It holds the right half of a 4.5 kg touchscreen in front of a robot's column. Datum: the column tube's axis, midway between its two bolts; the tube's side face lies 65 mm right of the robot's middle.

- Tube: M6 bolts 28 mm above and below; the nuts' heads stand 1.5 mm proud.
- Screen's back: centre 232 mm forward, 1 mm up, leaning back 11.5°. M4 holes ±50 mm along it, 50 mm right of the middle.
- The rear end passes a chest slot 7 mm wide and 97 mm high, about 145 mm forward.
- A hand's fingertips bear on the outside: M4 screws 15 mm behind the screen, 11 and 33 mm below its centre.
- Range finder on the inside: M3 screws 170.5 mm forward, 22.8 down, and 192.9 forward, 10.9 down.
- Load: 22 N of weight; up to 75 N fore and aft when the screen's edge is pushed.
- 60 a year.

The slot decides the form: only an upright blade gets through. I cut it from 3 mm steel, which leaves 2 mm on each side, and make it 80 mm high, so it slides through the slot's straight part.

On edge it is far stronger than needed. Where the first 44 mm hole leaves 18 mm above and below, the screen's weight causes under 2 MPa. Sideways a single blade is soft, but it has one bend, a flange 122 mm long at the screen, and once bolted on, the screen's stiff back steadies it.

Past the slot the blade widens to that flange. The lean is simply the angle at which the front edge is cut, so the bend stays a plain 90°.

The range finder's M3 threads are tapped in the sheet, and the fingertips' screws pass through 4.5 mm holes. White powder coating suits the part that shows between chest and screen.

CAD program (CadQuery, mm):

```python
"""Right screen bracket, mirrored from the left one.

The origin isn't the brief's datum: it lies on the blade's outer face where the bend starts, 6 mm behind the screen's back and level with the middle of its holes.
x runs down the screen, y out of it and z toward the robot's middle.
"""

import cadquery as cq

HAND_V = 143
SCREEN_T = 30
SCREEN_Y = -249
SCREEN_Z = 880
SCREEN_LEAN = 11.5
SCREEN = cq.Location((0, SCREEN_Y, SCREEN_Z), (1, 0, 0), 90 - SCREEN_LEAN)
CLEAR = {3: 3.4, 4: 4.5, 5: 5.5, 6: 6.6, 8: 9}                         # clearance holes
RIVET_HEAD = {4: 1, 6: 1.5}
TUBE = 30
TUBE_X = 50
TUBE_Y = 45
VESA, VESA_V, BRACKET_T, BRACKET_H, BRACKET_Z = 100, 165, 3, 80, 1035  # VESA 100 on the screen's back
BRACKET_X = TUBE_X + TUBE / 2 + RIVET_HEAD[6] + BRACKET_T
BRACKET_BOLTS = (BRACKET_Z + 28, BRACKET_Z - 28)
BRACKET = SCREEN * cq.Location(cq.Plane(origin=(BRACKET_X, VESA_V, -SCREEN_T - 2 * BRACKET_T), xDir=(0, -1, 0), normal=(-1, 0, 0)))
HAND_SCREWS = [(HAND_V + 11, 15), (HAND_V - 11, 15)]
RANGER_Y, RANGER_Z, RANGER_AIM, RANGER_HOLES = -140, 1012, 28, [(12.7, 7), (-12.7, 7)]
RANGER = cq.Location((BRACKET_X, RANGER_Y, RANGER_Z), (1, 0, 0), -RANGER_AIM)


def on_blade(place):
    """The x and y on the blade of a place on the robot."""
    return (BRACKET.inverse * place).toTuple()[0][:2]


def local(y, z):
    return on_blade(cq.Location((BRACKET_X, y, z)))


high, low, rear, half = BRACKET_Z + BRACKET_H / 2, BRACKET_Z - BRACKET_H / 2, TUBE_Y + TUBE / 2, VESA / 2 + 11

# The blade
corners = [
    ((-half, -10), 6),
    (local(-135, high), 20),
    (local(rear, high), 6),
    (local(rear, low), 6),
    (local(-135, low), 20),
    ((half, -10), 6),
]
blade = (
    cq.Workplane("XY")
    .polyline([(-half, 0), *[point for point, _ in corners], (half, 0)])
    .close()
    .extrude(BRACKET_T)
)
for (x, y), radius in corners:
    blade = blade.edges(cq.selectors.NearestToPointSelector((x, y, BRACKET_T / 2))).fillet(radius)

blade = (
    blade.faces(">Z")
    .workplane(origin=(0, 0, 0))
    .pushPoints([local(TUBE_Y, z) for z in BRACKET_BOLTS])
    .hole(CLEAR[6])
    .pushPoints([local(y, BRACKET_Z) for y in (-8, -66)])
    .hole(2 * 22)
    .pushPoints([(VESA_V - v, 2 * BRACKET_T - depth) for v, depth in HAND_SCREWS])
    .hole(CLEAR[4])
    # For the range finder, threads at their major diameter
    .pushPoints([on_blade(RANGER * cq.Location((0, y, z))) for y, z in RANGER_HOLES])
    .hole(3)
)

# The bend starts at y = 0
bend = (
    cq.Workplane("XZ")
    .rect(2 * half, BRACKET_T, centered=(True, False))
    .revolve(90, (0, 2 * BRACKET_T), (1, 2 * BRACKET_T))
)

# The flange takes two holes of the VESA 100 pattern
hole_y = BRACKET_X - VESA / 2 - 2 * BRACKET_T
leg = (
    cq.Workplane("XZ", origin=(0, 2 * BRACKET_T, 2 * BRACKET_T))
    .rect(2 * half, 22, centered=(True, False))
    .pushPoints([(-VESA / 2, hole_y), (VESA / 2, hole_y)])
    .circle(CLEAR[4] / 2)
    .extrude(BRACKET_T)
    .edges("|Y and >Z")
    .fillet(5)
)

result = blade.union(bend).union(leg)
```
